What the disc has to do:
- Stop the piston of an air cylinder at the end of its stroke, quietly and without metal contact, and keep a floating seal in the recess behind it.

Where it sits (depths from the end face of the cap's spigot):
- Seat 36.4 mm across and 2.5 mm deep, with a groove at its floor 37.5 mm across and 1.3 mm wide.
- Inside 31.5 mm the floor falls away into the seal's recess, so the disc has no support there.
- The piston's flat face must stop 1.5 mm before the spigot's end.
- A 20 mm boss passes through the middle, and air must flow round it.

Loads and use:
- 1,508 N at 12 bar, plus the last of the moving load's blow.
- With the piston at rest on the disc, air must still reach the piston's whole face.
- No separate fasteners in the air space.
- 20,000 a year, two per cylinder.

An elastic stop that also snaps into place suggests one moulding in tough TPU, 95 Shore A.

The disc fills its seat to 2.5 mm. A bead 37.4 mm across springs into the groove, 0.5 mm beyond the seat on each side, and holds the disc without screws.

Six pads, 1.5 mm high, meet the piston. They lie between 15.7 and 17.9 mm from the axis, over the ledge that supports the disc, so the blow goes straight into the cap instead of bending the disc into the recess. Their tops add up to about 175 mm², which gives 1,508 / 175 = 8.6 MPa at 12 bar.

The gaps between the pads are about 3 mm wide and let air spread over the piston's face at once. The 23 mm hole leaves 1.5 mm all round the boss. Walls have 2° of draft from a parting line at the bead's shoulder.

CAD program (CadQuery, mm):

```python
"""Buffer disc. The piston's end stop. Its bead snaps into the spigot, it keeps the cushion seal in, and air passes between its pads.
z = 0 lies on the floor of its seat, 2.5 below the spigot's end face; the pads point to +Z, toward the piston."""

import math
import cadquery as cq

STROKE = 125
BODY = 105 + STROKE  # ISO 6431, over both mounting faces
BREAK, SMALL_BREAK = 0.3, 0.2  # broken edges
CAP_LENGTH = 23.5
SPIGOT_LENGTH = 11.5
DISC_SEAT_D = 36.4
DISC_SEAT_DEPTH = 2.5
BARREL_LENGTH = BODY - 2 * CAP_LENGTH
PISTON_FLANGE = 2.5
PISTON_LAND = 1.5
LIP_GROOVE_WIDTH = 3.5
GUIDE_GROOVE_WIDTH = 6.5
MAGNET_WIDTH = 6
MAGNET_GAP = 1.5
WASHER_THICKNESS = 3
PISTON_BODY = 2 * (PISTON_FLANGE + LIP_GROOVE_WIDTH + PISTON_LAND) + GUIDE_GROOVE_WIDTH
PISTON_LENGTH = PISTON_BODY + MAGNET_GAP + MAGNET_WIDTH
STACK = PISTON_LENGTH + WASHER_THICKNESS
DISC_BORE, DISC_BEAD_D, DISC_BEAD = 23, 37.4, 1.2
PADS, PAD_IN, PAD_OUT, PAD_ANGLE = 6, 15.7, 17.9, 42  # the pads stand over the ledge that bears the disc
PAD_HEIGHT = (BARREL_LENGTH - STROKE - STACK) / 2 - SPIGOT_LENGTH
SOFT_DRAFT = 2


def rise(length, angle):
    return length * math.tan(math.radians(angle))


def polar(radius, angle):
    return radius * math.cos(math.radians(angle)), radius * math.sin(math.radians(angle))


rim, bead, bore, top = DISC_SEAT_D / 2, DISC_BEAD_D / 2, DISC_BORE / 2, DISC_SEAT_DEPTH
disc = (
    cq.Workplane("XZ")
    .polyline([(bore + rise(DISC_BEAD, SOFT_DRAFT), 0), (rim - SMALL_BREAK, 0), (bead, DISC_BEAD - BREAK), (bead, DISC_BEAD), (rim, DISC_BEAD),
               (rim - rise(top - DISC_BEAD, SOFT_DRAFT), top), (bore + rise(top - DISC_BEAD, SOFT_DRAFT), top), (bore, DISC_BEAD)])
    .close()
    .revolve(360, (0, 0, 0), (0, 1, 0))
)

# one pad: an arc-shaped slot with round ends
pad = (
    cq.Workplane("XY", origin=(0, 0, top))
    .moveTo(*polar(PAD_OUT, -PAD_ANGLE / 2))
    .threePointArc((PAD_OUT, 0), polar(PAD_OUT, PAD_ANGLE / 2))
    .tangentArcPoint(polar(PAD_IN, PAD_ANGLE / 2), relative=False)
    .threePointArc((PAD_IN, 0), polar(PAD_IN, -PAD_ANGLE / 2))
    .tangentArcPoint(polar(PAD_OUT, -PAD_ANGLE / 2), relative=False)
    .close()
    .extrude(PAD_HEIGHT, taper=SOFT_DRAFT)
)
for i in range(PADS):
    disc = disc.union(pad.rotate((0, 0, 0), (0, 0, 1), i * 360 / PADS))

result = disc
```
